Each end of a heavy tilting cradle turns in a bearing block; 120 blocks are needed a year. From the tilt axis as datum, the steel seat's face lies 142 mm away, including 2 mm of shims, and is 340 x 150 mm. It slopes 60° to the floor. The block holds two bronze bushes, 80 mm outside and 60 mm long with 5 mm flanges, one from each end; flange to flange must fit within 192 mm. In work it bears 20 kN. If the machine runs onto its end stop it bears 41 kN, of which 39 kN acts along the seat. Its position is set with the shims and by sliding, then must stay for good. A limit switch with two M5 screws 32 mm apart mounts 126 mm from the axis, on a face 78 mm out from the block's middle, and must move with the block. It is greased by hand, in dust.

A long bore over a wide foot, with a switch pad at one end, would take many welded pieces. At 120 a year a pattern pays, so the block is sand-cast iron with 1.5° of draft, parted at mid-length.

The load wants to slide it down the seat. Four M16 screws at 70 kN each hold 4 x 70 x 0.15 = 42 kN by friction, against 39. Two 12 mm dowels, drilled after setting, fix the place. The foot is 300 mm long and 24 mm thick under the screw heads.

The boss is 180 mm long and bored 80 mm right through, so both bushes share one line. With their flanges it measures 190 mm. A 90 mm core hollows the neck and leaves 22 mm of iron under the bore. Webs 20 mm thick brace the boss to the foot.

Grease enters through a 5 mm hole between the bushes. The switch pad stands 3 mm beyond the seat's edge, so the switch never touches the seat.

The model, in build123d:

```python
"""Trunnion block."""

import math
from build123d import *

SEAT_ANGLE = 30  # the seat's normal above level
SEAT_DROP = 140
BOSS_R, BOSS_L, BLOCK_NECK, BLOCK_WEB = 76, 180, 140, 20
BLOCK_L, BLOCK_W, BLOCK_FOOT, BLOCK_SKIN = 300, 130, 24, 3  # the screws' seats are sunk BLOCK_SKIN into the cast foot
BLOCK_BOLTS = [(x, z) for x in (-100, 100) for z in (-45, 45)]
BLOCK_DOWELS = [(-134, -45), (134, -45)]
BLOCK_SPOT, BLOCK_NIPPLE_Z, NIPPLE_SPOT, NIPPLE_SEAT, NIPPLE_TAP = 32, 20, 16, BOSS_R - 3, 10
DRAFT, BLOCK_FILLET = 1.5, 4
HOLLOW_D, HOLLOW_TOP = 90, 62
BUSH_D = 80
SWITCH_SCREWS, SWITCH_TAP, SWITCH_AT = (-16, 16), 14, 126  # the last from the tilt axis
SWITCH_PAD_W, SWITCH_PAD_FROM, SWITCH_PAD_Z = 54, 98, 78  # the switch stands on the block, clear of the seat, so that shims move it with the block
CLEAR = {4: 4.5, 5: 5.5, 6: 6.6, 8: 9, 10: 11, 12: 13.5, 16: 17.5}
PITCH = {4: 0.7, 5: 0.8, 6: 1, 8: 1.25, 10: 1.5, 12: 1.75, 16: 2}
DOWEL_D = 12
UP = (Align.CENTER, Align.CENTER, Align.MIN)
DOWN = (Align.CENTER, Align.CENTER, Align.MAX)
CUT = Mode.SUBTRACT


def polar(r, angle):
    return r * math.cos(math.radians(angle)), r * math.sin(math.radians(angle))


def meet(p, p_angle, q, q_angle):
    """Where two lines cross, each given by a point and its direction."""
    (a, b), (c, d) = polar(1, p_angle), polar(1, q_angle)
    run = ((q[0] - p[0]) * d - (q[1] - p[1]) * c) / (a * d - b * c)
    return p[0] + run * a, p[1] + run * b


def nearest(vertices, point):
    return vertices.sort_by_distance((*point, 0))[0]


def drill(points, d, top, depth, plane=Plane.XY):
    """Holes in the part that is being built, down from the height top of the plane."""
    with Locations(*[plane.location * Pos(x, y, top) for x, y in points]):
        Cylinder(d / 2, depth, align=DOWN, mode=CUT)


def blind_holes(points, d, top, depth, plane=Plane.XY, core=None):
    """Holes d across and depth deep, under which the drill (core, if it is smaller) runs on and ends in its point."""
    core = core or d
    run = depth + (d - core) * 3
    drill(points, d, top, depth, plane)
    drill(points, core, top, run, plane)
    with Locations(*[plane.location * Pos(x, y, top - run) for x, y in points]):
        Cone(0, core / 2, core / 2 / math.tan(math.radians(70)), align=DOWN, mode=CUT)


def tapped_holes(points, size, top, depth, plane=Plane.XY):
    blind_holes(points, size, top, depth, plane, size - PITCH[size])


def turned(profile):
    """A half section (radius, z), ready to revolve about z."""
    with BuildSketch(Plane.XZ, mode=Mode.PRIVATE) as half:
        Polygon(*profile, align=None)
    return half.sketch


ALONG_Y = Plane(origin=(0, 0, 0), x_dir=(0, 0, 1), z_dir=(0, 1, 0))  # points on it are (z, x)


def block_casting(foot_stock=0, end_stock=0):
    """The trunnion block before it is bored: the tilt axis is z, the foot lies toward -y, the mould parts at z = 0."""
    slope = math.tan(math.radians(DRAFT))
    foot_top, foot_under = BLOCK_FOOT + BLOCK_SKIN - SEAT_DROP, SEAT_DROP + 2 + foot_stock
    boss_half = BOSS_L / 2 + end_stock
    web_r, web_lean = BOSS_R - 1, 90 - SEAT_ANGLE  # the web's edges lean 60° to the foot, so that on the sloping seat the upper one lies level
    tangent = polar(web_r, 90 - web_lean)
    toe = meet(tangent, -web_lean, (0, foot_top - 4), 0)
    toe = meet(tangent, -web_lean, (min(toe[0], BLOCK_L / 2 - 4), 0), 90)
    with BuildPart(mode=Mode.PRIVATE) as block:
        Cone(BOSS_R, BOSS_R - slope * boss_half, boss_half, align=UP)
        with BuildSketch() as stand:
            with Locations((0, foot_top)):
                Rectangle(BLOCK_L, foot_top + foot_under, align=(Align.CENTER, Align.MAX))
            Rectangle(BLOCK_NECK, 1 - foot_top, align=(Align.CENTER, Align.MAX))
            fillet([nearest(stand.vertices(), (way * BLOCK_NECK / 2, foot_top)) for way in (-1, 1)], 2 * BLOCK_FILLET)
        extrude(amount=BLOCK_W / 2, taper=DRAFT)
        fillet(block.edges().filter_by(GeomType.CIRCLE).filter_by_position(Axis.Z, BLOCK_W / 2 - 0.1, BLOCK_W / 2 + 0.1).sort_by(SortBy.LENGTH)[-1], BLOCK_FILLET)
        with BuildSketch():
            Polygon((-toe[0], foot_top - 4), (toe[0], foot_top - 4), toe, tangent, (-tangent[0], tangent[1]), (-toe[0], toe[1]), align=None)
        extrude(amount=BLOCK_WEB / 2, taper=DRAFT)
        fillet(block.edges(Select.NEW).filter_by_position(Axis.Z, BLOCK_WEB / 2 - 0.1, BLOCK_WEB / 2 + 0.1), BLOCK_FILLET)
        mirror(about=Plane.XY)
        with BuildSketch() as pad:  # for the limit switch
            with Locations((0, -SWITCH_PAD_FROM)):
                Rectangle(SWITCH_PAD_W, foot_under - SWITCH_PAD_FROM, align=(Align.CENTER, Align.MAX))
            fillet(pad.vertices().group_by(Axis.Y)[-1], 2 * BLOCK_FILLET)
        extrude(amount=SWITCH_PAD_Z + end_stock, taper=DRAFT)
        fillet(block.edges(Select.LAST).filter_by_position(Axis.Z, BLOCK_W / 2 - 0.1, BLOCK_W / 2 + 0.1).filter_by(lambda edge: abs(edge.center().X) < SWITCH_PAD_W / 2), BLOCK_FILLET)
    return block.part


def block_hollow(beyond=0):
    """Cored into the neck from under the foot."""
    with BuildPart(mode=Mode.PRIVATE) as hollow:
        with Locations(ALONG_Y.offset(-HOLLOW_TOP)):
            Cylinder(HOLLOW_D / 2, SEAT_DROP - HOLLOW_TOP + beyond, align=DOWN)
        fillet(hollow.edges().group_by(Axis.Y)[-1], 12)
    return hollow.part


with BuildPart() as block:
    add(block_casting())
    add(block_hollow(10), mode=CUT)
    split(bisect_by=ALONG_Y.offset(-SEAT_DROP))
    with Locations((0, 0, BOSS_L / 2)):
        Hole(BUSH_D / 2)
    for way in (1, -1):  # lead-ins for the bushes
        revolve(turned([(0, way * (BOSS_L / 2 - 1)), (BUSH_D / 2, way * (BOSS_L / 2 - 1)), (BUSH_D / 2 + 1, way * BOSS_L / 2), (0, way * BOSS_L / 2)]), Axis.Z, mode=CUT)
    bolts = [(z, x) for x, z in BLOCK_BOLTS]
    drill(bolts, CLEAR[16], 0, SEAT_DROP, ALONG_Y)
    drill(bolts, BLOCK_SPOT, 0, SEAT_DROP - BLOCK_FOOT, ALONG_Y)
    drill([(z, x) for x, z in BLOCK_DOWELS], DOWEL_D, 0, SEAT_DROP, ALONG_Y)
    drill([(BLOCK_NIPPLE_Z, 0)], NIPPLE_SPOT, BOSS_R, BOSS_R - NIPPLE_SEAT, ALONG_Y)
    drill([(BLOCK_NIPPLE_Z, 0)], 6, NIPPLE_SEAT, NIPPLE_TAP, ALONG_Y)
    drill([(BLOCK_NIPPLE_Z, 0)], 5, BOSS_R, BOSS_R, ALONG_Y)  # the grease enters between the two bushes
    tapped_holes([(x, -SWITCH_AT) for x in SWITCH_SCREWS], 5, SWITCH_PAD_Z, SWITCH_TAP)

result = block.part
```
